Needed: the innermost nose rib of a drone's outer wing, 300 a year, the same piece for left and right. It holds the skins to shape ahead of the spar. Dimensions are in mm: x outward along the wing from the aircraft's middle, y aft from the body's leading edge, z up from the chord plane.

- It stands fore and aft at x 640. The wing's outer surface is supplied; here it reaches about 27 above and 12 below the chord plane. The skins are 1 thick.
- A strip inside the leading edge ends at y 151.7.
- Behind, a nylon box has a seat for it, 3.2 wide, whose floor is at y 309.
- A stringer, 3 thick and 8 high, crosses under the upper skin at y 246, 10 degrees off square. Its top is 1.8 under the outer surface.
- Two cable runs must pass through, one ahead of the stringer and one behind.
- Air load at 4 g: about 10 N.

With only 10 N to carry, this rib is there for shape. Birch plywood of 3 mm, laser-cut and varnished, fits the seat and gives the skins an edge wide enough to bond to.

It runs from y 152, just behind the nose strip, to y 308.9, which leaves 0.1 mm for adhesive in the seat. Upper and lower edges lie 0.1 mm inside the skins for the same reason.

The stringer drops into a notch from above. Because it crosses at an angle, the notch is 3.8 mm wide, and its floor lies about 10 mm under the wing's surface.

Three round holes save weight, two ahead of the notch and one behind. Each is 58 % of the local height, roughly 18 to 22 mm, which leaves wood above and below. The cables use the same holes, so no others are needed.

The model, in build123d:

```python
"""Wing rib A. Its middle plane is at x 0, which is x 640 in the wing, and its front edge at y 0, which is y 152; z is the wing's own."""

import functools
import math
from bisect import bisect
from build123d import *

JOINT, TIP = 550, 1650
ROWS = [
    (0, 0, 570, 80, 40, 15, 0.24, 0.15),  # x, leading edge, trailing edge (None: on TAIL_LINE), height over and under the chord, nose radius, slope of the upper and of the lower face at the tail
    (130, 8, 563, 77, 39, 14, 0.24, 0.15),
    (220, 22, 550, 72, 37, 13, 0.235, 0.145),
    (305, 42, 529, 64, 34, 12, 0.225, 0.135),
    (390, 67, 502, 54, 29, 10, 0.21, 0.12),
    (475, 92, 468, 42, 22, 8, 0.19, 0.105),
    (520, 106, 451, 35, 18, 7, 0.175, 0.095),
    (560, 118, 443, 31, 15, 6, 0.165, 0.088),
    (606, 132, None, 28, 13, 5, 0.15, 0.08),
    (780, 184, None, 24.5, 10.5, 4, 0.125, 0.065),
    (1000, 250, None, 20.5, 9, 3.5, 0.125, 0.065),
    (1252, 325, None, 17, 7.5, 3, 0.125, 0.065),
    (1338, 353, None, 15.5, 7, 3, 0.125, 0.065),
    (1424, 388, None, 14, 6.5, 3, 0.125, 0.065),
    (1511, 428, None, 12, 6, 2.8, 0.125, 0.065),
    (1597, 475, None, 9.5, 5.3, 2.6, 0.125, 0.065),
    (TIP, 509, None, 8, 4.8, 2.5, 0.125, 0.065),
]
TAIL_LINE = (606, 448), (TIP, 609)
TAIL_EDGE = 0.6  # half the thickness of the trailing edge
TAIL_FLAT, TAIL_TAPER = 74, 0.022  # the flat faces ahead of it: their width at the joint, and its loss a mm of span
CREST = 0.38  # where each section has its full height, as a share of its curved part
SKIN = 1.0
BOND = 0.1  # bond line under a skin
LINING = SKIN + BOND
SOFT_BOND = 0.8  # elastic bond line between a wing skin and what runs along the span; it takes up 0.6 mm of slip at -20 C
CAP_DEPTH = SKIN + SOFT_BOND
PLY = 3
RIB_SEAT = 4
WING_STRIP_LAP = 9
SPAR_LINE, FRONT_SPAR_LINE, CAP_W, CAP_T = ((559, 345), (1617.6, 520)), ((559, 320), (1262, 369)), 10, 1
STRINGER_LINE, STRINGER_H = ((559, 232), (1028, 313)), 8
WING_RIBS, RIB_EYE_PITCH = (640, 725, 865, 1020, 1176, 1254, 1420), 34
SLEEVE_BOX_END = 765
SLEEVE_BOX_FORK = 24
SLEEVE_BOX_FRONT = 305
HINGE_LINE = (940, 442), (1573, 554)
HINGE_GAP = 0.8


def along(line, x):
    """The y of a straight line in plan at x."""
    (x0, y0), (x1, y1) = line
    return y0 + (y1 - y0) * (x - x0) / (x1 - x0)


def between(rows, x):
    """A row's values at any x, on curves that pass through the rows and never overshoot them."""
    i = min(bisect([r[0] for r in rows], abs(x)), len(rows) - 1) - 1
    rate = lambda j, c: (rows[j + 1][c] - rows[j][c]) / (rows[j + 1][0] - rows[j][0])

    def slope(j, c):
        a, b = rate(j - 1, c) if j else 0, rate(min(j, len(rows) - 2), c)
        return 2 * a * b / (a + b) if a * b > 0 else 0

    h = rows[i + 1][0] - rows[i][0]
    t = (abs(x) - rows[i][0]) / h
    return [(1 + 2 * t) * (1 - t) ** 2 * rows[i][c] + t * (1 - t) ** 2 * h * slope(i, c) + t * t * (3 - 2 * t) * rows[i + 1][c] + t * t * (t - 1) * h * slope(i + 1, c) for c in range(1, len(rows[0]))]


@functools.cache
def station(x):
    return between([(*r[:2], r[2] or along(TAIL_LINE, r[0]), *r[3:]) for r in ROWS], x)


def height(x, y, side):
    """The aerofoil: how far its upper (side 1) or lower (-1) face lies from the chord. A round nose runs into a flat tail."""
    lead, trail, top, bottom, nose, top_slope, bottom_slope = station(x)
    peak, slope = (top, top_slope) if side > 0 else (bottom, bottom_slope)
    flat = TAIL_FLAT - max(abs(x) - JOINT, 0) * TAIL_TAPER
    run = trail - flat - lead
    v, w = 1 - max(y - lead, 0) / run, 1 - CREST
    if v <= 0:
        return TAIL_EDGE + slope * (trail - y)
    a = TAIL_EDGE + slope * flat
    b = a / 2 + slope * run
    n = math.sqrt(2 * nose * run) - a - b
    c = (peak / math.sqrt(CREST) - a - b * w - n * w**7) / (w**2 - w**7)
    return math.sqrt(1 - v) * (a + b * v + c * v**2 + (n - c) * v**7)


def rise(x, y, side):
    return (height(x, y + 1e-4, side) - height(x, y - 1e-4, side)) / 2e-4


def level(x, y, depth=0, side=-1):
    """The z of the surface that lies depth under the outer face."""
    return side * (height(x, y, side) - depth * math.hypot(1, rise(x, y, side)))


def arcs(points):
    """Arcs through points, three at a time."""
    for a, b, c in zip(points[::2], points[1::2], points[2::2]):
        a, b, c = Vector(*a), Vector(*b), Vector(*c)
        yield Edge.make_three_point_arc(a, b, c) if (b - a).cross((c - a).normalized()).length > 0.02 else Edge.make_line(a, c)


def wall_place(wall):
    (x0, y0), (x1, y1) = wall
    return Pos(x0, y0) * Rot(0, 0, math.degrees(math.atan2(y1 - y0, x1 - x0)) - 90)


def wall_span(wall, s, thickness=PLY, depth=LINING):
    """Foot and head of an upright wall, s from its start."""
    faces = [(wall_place(wall) * Pos(k * thickness / 2, s)).position for k in (-1, 1)]
    return max(level(p.X, p.Y, depth, -1) for p in faces), min(level(p.X, p.Y, depth, 1) for p in faces)


def wall_face(wall, thickness=PLY, depth=LINING):
    """The outline of an upright wall that fits between the skins."""
    length = math.dist(*wall)
    steps = 2 * min(max(round(length / 25), 2), 20)
    runs = [length * (k / steps) ** (1.6 if wall[0][0] == wall[1][0] else 1) for k in range(steps + 1)]
    foot, head = ([(s, wall_span(wall, s, thickness, depth)[k]) for s in runs] for k in (0, 1))
    return Face(Wire([*arcs(foot), Edge.make_line(foot[-1], head[-1]), *arcs(head[::-1]), Edge.make_line(head[0], foot[0])]))


def eye(wall, s):
    """A lightening hole in the middle of a wall's height: s, z, radius."""
    foot, head = wall_span(wall, s)
    return s, (foot + head) / 2, round((head - foot) * 0.58) / 2


def rib(x, y0, y1):
    return (x, y0), (x, y1)


def meeting(wall, other):
    """Where two walls meet: how far from the first one's start, foot and head between the skins, and the angle between them."""
    (a, b), (c, d) = ([Vector(*p) for p in line] for line in (wall, other))
    u, v = (b - a).normalized(), (d - c).normalized()
    s = (c - a).cross(v).Z / u.cross(v).Z
    x, y, _ = a + u * s
    return s, level(x, y, LINING, -1), level(x, y, LINING, 1), math.acos(abs(u.dot(v)))


def panel(s0, s1, z0, z1):
    """A rectangle in a wall's outline."""
    return Pos((s0 + s1) / 2, (z0 + z1) / 2) * Face.make_rect(abs(s1 - s0), abs(z1 - z0))


def halving(wall, other, side):
    """A slot for a cross-halving of two plywood walls, open upward (side 1) or downward."""
    s, foot, head, angle = meeting(wall, other)
    across = PLY / 2 / math.sin(angle) + PLY / 2 / math.tan(angle) + BOND
    return panel(s - across, s + across, (foot + head - side * BOND) / 2, side * 60)


def notch(wall, line, width, depth, side):
    """In a rib's upper or lower edge, for a strip that runs under the skin."""
    (x, start), (s, *_, angle) = wall[0], meeting(wall, line)
    across = width / 2 / math.sin(angle) + PLY / 2 / math.tan(angle) + BOND
    floor = [(v, side * min(side * level(x + k * PLY / 2, start + v, CAP_DEPTH + depth + BOND, side) for k in (-1, 1))) for v in (s - across, s + across)]
    return Face(Wire.make_polygon([*floor, *((v, side * 60) for v, _ in floor[::-1])][::side]))


def behind_nose(x, lap, thickness=PLY):
    """Where a rib starts, behind the strip in the leading edge."""
    return math.ceil(station(x + thickness / 2)[0] + lap + BOND)


WEB_AHEAD = HINGE_GAP + PLY / 2 + 0.1
HINGE_WEB = tuple((x, along(HINGE_LINE, x) - WEB_AHEAD) for x in (SPAR_LINE[0][0], SPAR_LINE[1][0]))
FRONT_SPAR_WEB = tuple((x, along(FRONT_SPAR_LINE, x)) for x in (SLEEVE_BOX_END - SLEEVE_BOX_FORK, FRONT_SPAR_LINE[1][0]))
NOSE_RIBS = [rib(x, behind_nose(x, WING_STRIP_LAP), SLEEVE_BOX_FRONT + RIB_SEAT - BOND if x < SLEEVE_BOX_END else along(HINGE_WEB, x - PLY / 2) + PLY / 2) for x in WING_RIBS]


def plate(face, thickness, holes=()):
    """A flat piece, upright, about its middle plane; holes as s, z, radius."""
    with BuildPart() as part:
        with BuildSketch(Plane.YZ):
            add(face)
            for s, z, radius in holes:
                with Locations((s, z)):
                    Circle(radius, mode=Mode.SUBTRACT)
        extrude(amount=thickness / 2, both=True)
    return part.part


def passes(line, wall):
    """Whether a rib is crossed by a strip that runs along a line in plan."""
    (x, y0), (_, y1) = wall
    return line[0][0] < x < line[1][0] and y0 < along(line, x) < y1


def rib_face(wall):
    """A wing rib's outline, notched for the caps, the stringer and the hinge web's bead, and slotted from below for the webs."""
    reach = rib(wall[0][0], wall[0][1], wall[1][1] + CAP_W / 2)
    with BuildSketch() as side:
        add(wall_face(wall))
        for cut in (*(notch(wall, line, CAP_W, CAP_T, k) for line in (FRONT_SPAR_LINE, SPAR_LINE) if passes(line, reach) for k in (-1, 1)),
                    *(halving(wall, line, -1) for line in (FRONT_SPAR_WEB, SPAR_LINE, HINGE_WEB) if passes(line, wall)),
                    *(notch(wall, line, PLY, depth, 1) for line, depth in ((STRINGER_LINE, STRINGER_H + 0.2), (HINGE_WEB, 0)) if passes(line, wall))):
            add(cut, mode=Mode.SUBTRACT)
    return side.face()


def rib_eyes(wall):
    """Lightening holes, evenly spaced between the strips that cross a wing rib."""
    bays = [4, *(meeting(wall, line)[0] for line in (STRINGER_LINE, FRONT_SPAR_LINE, SPAR_LINE) if passes(line, wall)), *([] if passes(SPAR_LINE, wall) else [math.dist(*wall)])]
    return [eye(wall, a + (b - a) * (k + 0.5) / count) for a, b in zip(bays, bays[1:]) for count in [int((b - a) / RIB_EYE_PITCH)] for k in range(count)]


k = 0
holes = ()

result = plate(rib_face(NOSE_RIBS[k]), PLY, [*rib_eyes(NOSE_RIBS[k]), *holes])
```
